- Holds up the square sleeve that hides a robot's lifting mast below its head.
- Sleeve: steel, 162 × 162 mm outside, corners 14 mm, wall 1.5 mm. Its upper edge meets this part's underside.
- Above lies the head's flat plastic floor. Below stand four hexagon posts, 7 mm across flats with M4 threads, 60 mm from the centre lines both ways. Screws come down through the floor into them.
- A 32 mm vapour tube rises in the centre, and a 3 mm lead at 22 mm from both centre lines.
- If the head comes down on an obstacle, one side of the sleeve is pushed up with 135 N.
- Nothing may stand out past the sleeve, which slides through a wiper.
- Peroxide vapour; 200 needed a year.

The sleeve must stay smooth outside, so it can only be held from within. A flat plate welded on its upper edge and clamped between the head's floor and the posts does that.

The plate takes the sleeve's own outline, 162 mm square with 14 mm corners, so the weld runs along a flush edge. Steel DC01 matches the sleeve for welding, and both are powder coated together.

The worst load is 135 N under one side. It acts at the sleeve's wall, 20 mm outside the posts: 2.7 N m. Across the row of holes a 2 mm plate has about 102 mm³, so the stress is 26 MPa.

Four 4.5 mm holes pass the M4 screws. The middle is cut out to 96 mm square, which passes tube and lead freely and still leaves nearly 10 mm of metal inside each hole, enough to seat a post.

The model, in FreeCAD:

```python
"""Neck flange."""

import FreeCAD as App
import Part
from FreeCAD import Vector


def grid(dx, dy, x=0, y=0):
    return [(x + i * dx / 2, y + j * dy / 2) for i in (-1, 1) for j in (-1, 1)]


NECK = (162, 162, 14)
SHEET = 2
NECK_BOLTS = grid(120, 120)


def oblong(width, height, radius, z, amount):
    box = Part.makeBox(width, height, amount, Vector(-width / 2, -height / 2, z))
    corners = [e for e in box.Edges if abs(e.Vertexes[0].Z - e.Vertexes[1].Z) > amount / 2]
    return box.makeFillet(radius, corners)


def holes(d, at, reach=12):
    return [Part.makeCylinder(d / 2, 2 * reach, Vector(x, y, -reach)) for x, y in at]


flange = oblong(*NECK, 0, SHEET)
flange = flange.cut(holes(4.5, NECK_BOLTS))
flange = flange.cut(oblong(96, 96, 12, -12, 24))

result = flange
Part.show(result)
```
